- Under each lifting screw of a pallet carrier, this part takes the load from the screw's bearing and passes it to the foot below.
- Datum: the screw's axis and the bearing's lower face.
- Bearing: outer ring 47 mm outside; only this ring may be touched. A sprocket hub of 27 turns with the inner ring and passes down through.
- Foot: has a pocket 74 wide round the axis, open on one side.
- Housing above: flange of 100 diameter. Four M6 screws run through the stack on an 88 circle, at −90, −30, 30 and 90 degrees from the side opposite the opening.
- Load: 2,450 N downward, when a pallet rocks.
- Room: a chain passes 6.4 below the datum; on the open side a duct starts 47 from the axis.

The load arrives on a ring of 47 mm and leaves at the edges of a 74 mm pocket, so this plate works as a bridge, with little height for it. I use 5 mm S355, which keeps 1.4 mm clear of the chain.

Taken as a beam across the pocket, half the load acts about 23 mm from each edge: 1,225 N × 23 mm = 28 N m. Beside the centre hole 55 mm of width remains, so the stress is about 123 MPa, a third of the steel's yield.

The hole is 41 mm. It supports the outer ring on 3 mm all round and leaves 7 mm round the turning hub.

The outline is round like the flange on one side and square on the open side, where it ends 46 mm from the axis. It is laser-cut, drilled 6.6 mm for the four screws, tumbled and zinc-plated.

The model, in CadQuery:

```python
"""Thrust plate. Takes the load from the bearing's outer ring"""

import math

import cadquery as cq

CLEARANCE = {3: 3.4, 4: 4.5, 5: 5.5, 6: 6.6, 8: 9}
FOOT = 100
FOOT_MOUTH = 46
THRUST_T = 5
THRUST_HOLE = 41
JACK_PCD = 88
JACK_SCREW_ANGLES = (-90, -30, 30, 90)

JACK_SCREWS = [
    (JACK_PCD / 2 * math.cos(math.radians(angle)), JACK_PCD / 2 * math.sin(math.radians(angle)))
    for angle in JACK_SCREW_ANGLES
]


def foot_outline():
    return (
        cq.Workplane("XY")
        .moveTo(0, -FOOT / 2)
        .threePointArc((FOOT / 2, 0), (0, FOOT / 2))
        .lineTo(-FOOT_MOUTH, FOOT / 2)
        .lineTo(-FOOT_MOUTH, -FOOT / 2)
        .close()
    )


plate = (
    foot_outline()
    .extrude(-THRUST_T)
    .edges("|Z and <X")
    .fillet(3)
    .faces(">Z")
    .workplane(origin=(0, 0, 0))
    .hole(THRUST_HOLE)
    .pushPoints(JACK_SCREWS)
    .hole(CLEARANCE[6])
)

result = plate
```
